A drone's motor pod grips the end of its arm between a lower cradle and a cap. You have the cap.

Take x along the arm from the motor's axis and z from the tube's axis. The tube is 35 mm in diameter and ends at x = -50.5. The cradle holds it from x = -100 to -50, and its upper face is at z = -0.5. It has M3 threads at x = -92 and -81, y = ±23. Two 4.5 mm leads and a thinner one leave the tube's end side by side near its axis. The pod's body starts at x = -45.

The rotor lifts 150 N at x = 0. The pod pivots on the tube's end, so the tube pushes the cap up at its far end, at x = -100. Outdoor use; 12,000 a year.

The lift has a lever of 50 mm beyond the tube's end and the cap holds it over another 50 mm, so the cap's far end sees about 150 N. That is where the four screws are, and I put the lugs there, 4 mm thick and 53 mm wide. Toward the pod a low web along each flank carries on from the lugs, and four shallow ribs run over the back.

The half shell is 2.8 mm thick. It ends at z = 0.5, which leaves 1 mm to the cradle, so the screws grip the tube before the faces can meet. An end wall closes the joint toward the pod, with a notch about 19 mm wide for the leads.

At this volume I die cast it in A380 and leave out machining. The screw holes are cast with draft, from 3.8 mm down to 3.4, which still passes an M3 screw. Tumbling and powder coating finish it.

The model, in OpenSCAD:

```openscad
// Clamp cap.

$fn = 192;
eps = 0.01;

CORE_DRAFT = 3;
CLEAR_3 = 3.4;  // M3 clearance hole
CARBON_D = 35;
SPLIT = 0.5;
CRADLE_START = -100;
CRADLE_END = -50;
CRADLE_D = 40.6;
LUG_W = 53;
LUG_L = 26;
CLAMP_SCREWS = [-92, -81];
CLAMP_Y = 23;
CAP_LUG_Z = 4.5;
CAP_RIBS = [-86.5, -76, -65.5, -55];

r = CRADLE_D / 2;
lug_h = CAP_LUG_Z - SPLIT;
lug_r = 3;

// Sketch coordinates y, z; it faces +x.
module across(x) {
    translate([x, 0, 0]) rotate([90, 0, 90]) children();
}

// A (radius, height) profile revolved about the x axis, heights running from x.
module turned(x, profile) {
    across(x) rotate_extrude() polygon(profile);
}

// A convex outline drawn upward, narrowing by the draft.
module prism(points, height, draft) {
    skin = 0.001;
    hull() {
        linear_extrude(skin) polygon(points);
        translate([0, 0, height - skin])
            linear_extrude(skin) offset(delta = -height * tan(draft)) polygon(points);
    }
}

// A round through hole, d across at its foot and narrowing upward.
module bore(d, height, draft) {
    translate([0, 0, -eps])
        cylinder(h = height + 2 * eps,
                 r1 = d / 2 + eps * tan(draft),
                 r2 = d / 2 - (height + eps) * tan(draft));
}

// The clamp round the carbon tube, about x; its ends lean for the die.
module cradle(end) {
    turned(0, [
        [0, CRADLE_START],
        [CARBON_D / 2, CRADLE_START],
        [CRADLE_D / 2, CRADLE_START + 0.8],
        [CRADLE_D / 2, end - 1.2],
        [CARBON_D / 2 - 2, end],
        [0, end + 0.9]
    ]);
}

module tube_seat() {
    turned(0, [
        [0, CRADLE_START - 5],
        [CARBON_D / 2 + 1.5, CRADLE_START - 5],
        [CARBON_D / 2, CRADLE_START + 0.4],
        [CARBON_D / 2, CRADLE_END],
        [0, CRADLE_END + 1.2]
    ]);
}

// The lug plate, with rounded corners and drafted sides.
module lugs() {
    hull()
        for (x = [CRADLE_START + 1 + lug_r, CRADLE_START + LUG_L - lug_r], side = [1, -1])
            translate([x, side * (LUG_W / 2 - lug_r), SPLIT])
                cylinder(h = lug_h, r1 = lug_r, r2 = lug_r - lug_h * tan(CORE_DRAFT));
}

module cap() {
    difference() {
        union() {
            difference() {
                union() {
                    cradle(CRADLE_END + 2.6);
                    for (x = CAP_RIBS)
                        turned(x, [[r - 1, -2.4], [r + 0.8, -1], [r + 0.8, 1], [r - 1, 2.4]]);
                }
                translate([CRADLE_START - 1, -30, -30])
                    cube([1 - CRADLE_START, 60, 30 + SPLIT]);
            }

            // a web runs out from each lug along the flank
            web = [
                [CRADLE_START + LUG_L - 3, r - 2],
                [CRADLE_END - 1, r - 2],
                [CRADLE_END - 1, r + 0.6],
                [CRADLE_START + LUG_L - 3, LUG_W / 2 - 0.6]
            ];
            for (side = [1, -1])
                translate([0, 0, SPLIT])
                    prism([for (p = web) [p[0], side * p[1]]], 2.5, CORE_DRAFT);

            lugs();
        }

        tube_seat();

        across(CRADLE_END - 1)
            linear_extrude(6)
                polygon([[9.4, 0], [8.5, 7], [-8.5, 7], [-9.4, 0]]);

        for (x = CLAMP_SCREWS, side = [1, -1])
            translate([x, side * CLAMP_Y, SPLIT])
                bore(CLEAR_3 + 0.4, lug_h, CORE_DRAFT);
    }
}

cap();
```
